An inspection camera with a 29 x 42 mm base is carried on a tilting plate, and this part joins the two; 600 a year are needed. From the middle of the camera's base, the camera has four M3 threads, 4.5 mm deep, 20 mm apart across and 24 mm apart along its line of sight, while the tilting plate has two 4.5 mm holes 20 mm apart across, level with the middle, with 3.5 mm of metal under their screws' sunk heads. At the full lean of 35° the washers of the tilt's clamp screws come within 17.6 mm of the centreline on either side, and a fitter may press 120 N down on the camera up to 24 mm beside its middle, in clean-room air above wafers.

This plate adapts the camera's four-hole pattern to the two holes behind it. It is milled from 6061-T6, 32 x 42 x 8 mm, and anodised. The 42 mm matches the camera's length. The 32 mm supports its full width and still passes the clamp washers by 1.6 mm at full lean.

The camera's screws come from the back, so their heads are sunk 3.5 mm to let the plate lie flat. That leaves 4.5 mm under the heads, and M3 x 8 screws enter the camera by 3.5 mm, short of the bottom of its 4.5 mm threads.

Two M4 threads run through the plate. M4 x 10 screws enter them by 6.5 mm and so can't press on the camera. The lean makes 120 x 24 = 2,900 N mm, which asks at most 2,900 / 20 + 60 = 205 N of one screw. Clamped at 3 kN with a friction of 0.1, it holds 300 N.

The model, in build123d:

```python
"""Camera plate."""

from build123d import *

CAMERA_PLATE_W, CAMERA_PLATE_T, CAMERA_PLATE_HOLES = 32, 8, 20
CAMERA_L = 42
CAMERA_R = 2
CAMERA_HOLES = (20, 24)
CLEAR = {3: 3.4, 4: 4.5, 5: 5.5, 6: 6.6, 8: 9}
SINK = {3: 6.5, 4: 8, 5: 10, 6: 11}
SINK_DEPTH = {3: 3.5, 4: 4.5, 5: 5, 6: 4.5}


def counterbored(d):
    """Clearance holes at the current locations, sunk for a cap screw's head."""
    CounterBoreHole(CLEAR[d] / 2, SINK[d] / 2, SINK_DEPTH[d])


def pair(apart, x=0, y=0, z=0):
    return Locations((x - apart / 2, y, z), (x + apart / 2, y, z))


def underside(z=0):
    return Plane((0, 0, z), x_dir=(1, 0, 0), z_dir=(0, 0, -1))


with BuildPart() as part:
    with BuildSketch():
        RectangleRounded(CAMERA_PLATE_W, CAMERA_L, CAMERA_R)
    extrude(amount=CAMERA_PLATE_T)
    with pair(CAMERA_PLATE_HOLES):
        Hole(4 / 2)
    with Locations(underside()), GridLocations(*CAMERA_HOLES, 2, 2):
        counterbored(3)

result = part.part
```
